A frameless generator sits behind a drone's two-stroke engine, and its stator needs a holder that centres it on the crankshaft and sheds about 470 W on a 45 °C day (60 a year). Distances run back from the crankcase face, angles from the top: the face has a 36 mm spigot 3 mm high and four M6 on a 54 mm circle at 45, 135, 225 and 315°; the steel stator, 115 mm in diameter, lies from 14.5 to 44.5 mm, with windings 109.4 mm across reaching 6.5 mm further at each end and three 3.5 mm pin holes halfway along its rim at 60, 180 and 300°. A blower behind sends air forward inside a cover of 132.3 mm bore that starts at 36 mm and takes three M3 at the same angles, 40.5 mm back, the silencers' stays need M4 threads at ±108°, 17 and 26 mm back, four leads of up to 6 mm leave near the front, and torque reaches 7.3 N·m.

Heat decides the wall. A plain 132 mm rim has 137 cm² of outside over its 33 mm length. Drilling 55 passages of 5.4 mm lengthwise through it adds 308 cm² that the blower's air sweeps. The front is turned down to 116 mm, so the passages open there.

The body is turned from 6061, which conducts well, and then milled and drilled. The bore is 0.09 mm smaller than the stator, which is shrunk in. At about 130 °C aluminium outgrows steel by more than that, so the fit alone can't be trusted. Three M5 dog-point screws in the rim hold the torque at 42 N each, and thermal paste keeps the contact.

A 4 mm base has eight 14 mm vents that draw air over the front winding. Passages are left out at the five angles where screws enter, so each thread has solid metal.

The part in CadQuery (millimetres):

```python
"""Generator housing."""

import math
import cadquery as cq

SIDES = (1, -1)
CLEARANCE = {2.5: 2.9, 3: 3.4, 4: 4.5, 5: 5.5, 6: 6.6}  # ISO 273, medium


def polar(r, angle):
    a = math.radians(angle)
    return r * math.cos(a), r * math.sin(a)


GENERATOR_BC, GENERATOR_REGISTER = 54, 36
GENERATOR_OD = 115
GENERATOR_STACK = 30
VENT_D = 14
GENERATOR_SEAT, GENERATOR_BASE, GENERATOR_STEP, GENERATOR_CAN_L = 14.5, 4, 12, 45  # along the crank, from the crankcase
GENERATOR_NECK_D, GENERATOR_CAN_D, GENERATOR_SHRINK = 116, 132, 0.09  # the stator is shrunk in, and three dog points stand in its back
PASSAGE_D, PASSAGE_R, PASSAGE_PITCH = 5.4, 62, 6  # air passages through the housing's wall; angles count from the top
STATOR_SCREW_ANGLES = (60, 180, 300)
COVER_SCREW_Z = 40.5
LEAD_ANGLES, LEAD_Z, LEAD_HOLE_D = (50, 62, 74, -50), 8, 6.6  # three phases and the winding's sensor
STAY_ANGLE = 108
STAY_SCREW_Z = (17, 26)


def drill(body, places, d, depth):
    """Holes that go in at those places, against their z."""
    for place in places:
        body = body.cut(cq.Workplane(place).circle(d / 2).extrude(-depth))
    return body


GENERATOR_SCREWS = [polar(GENERATOR_BC / 2, a) for a in (45, 135, 225, 315)]
GENERATOR_VENTS = [polar(45, 45 * k + 22.5) for k in range(8)]
PASSAGES = [polar(PASSAGE_R, a) for a in range(0, 360, PASSAGE_PITCH) if a not in (*STATOR_SCREW_ANGLES, STAY_ANGLE, 360 - STAY_ANGLE)]


def generator_housing_profile():
    r, neck, seat = GENERATOR_CAN_D / 2, GENERATOR_NECK_D / 2, (GENERATOR_OD - GENERATOR_SHRINK) / 2
    return [(GENERATOR_REGISTER / 2, 0), (neck - 0.5, 0), (neck, 0.5), (neck, GENERATOR_STEP), (r, GENERATOR_STEP), (r, GENERATOR_CAN_L), (seat + 0.5, GENERATOR_CAN_L), (seat, GENERATOR_CAN_L - 0.5),
            (seat, GENERATOR_SEAT), (seat - 2, GENERATOR_SEAT), (seat - 2, GENERATOR_BASE), (GENERATOR_REGISTER / 2, GENERATOR_BASE)]


def round_generator(angles, z, r=GENERATOR_CAN_D / 2):
    """Places on its rim, looking out."""
    return [cq.Plane(origin=(*polar(r, a), z), xDir=(0, 0, 1), normal=(*polar(1, a), 0)) for a in angles]


def stator_screw_places():
    return round_generator(STATOR_SCREW_ANGLES, GENERATOR_SEAT + GENERATOR_STACK / 2)


def stay_screw_places():
    return [place for z in STAY_SCREW_Z for place in round_generator([side * STAY_ANGLE for side in SIDES], z)]


def generator_threads():
    """Places and thread; all go through the wall."""
    return [(stator_screw_places(), 5), (stay_screw_places(), 4), (round_generator(STATOR_SCREW_ANGLES, COVER_SCREW_Z), 3)]


def generator_lead_places():
    return round_generator(LEAD_ANGLES, LEAD_Z, GENERATOR_NECK_D / 2)


housing = (
    cq.Workplane("XZ")
    .polyline(generator_housing_profile())
    .close()
    .revolve(360, (0, 0, 0), (0, 1, 0))
    .cut(cq.Workplane("XY").pushPoints(GENERATOR_SCREWS).circle(CLEARANCE[6] / 2).extrude(GENERATOR_BASE))
    .cut(cq.Workplane("XY").pushPoints(GENERATOR_VENTS).circle(VENT_D / 2).extrude(GENERATOR_BASE))
    .cut(
        cq.Workplane("XY", origin=(0, 0, GENERATOR_STEP))
        .pushPoints(PASSAGES)
        .circle(PASSAGE_D / 2)
        .extrude(GENERATOR_CAN_L - GENERATOR_STEP)
    )
)
housing = drill(housing, generator_lead_places(), LEAD_HOLE_D, 3.5)
for places, size in generator_threads():
    housing = drill(housing, places, size, (GENERATOR_CAN_D - GENERATOR_OD) / 2 + 0.5)

result = housing
```
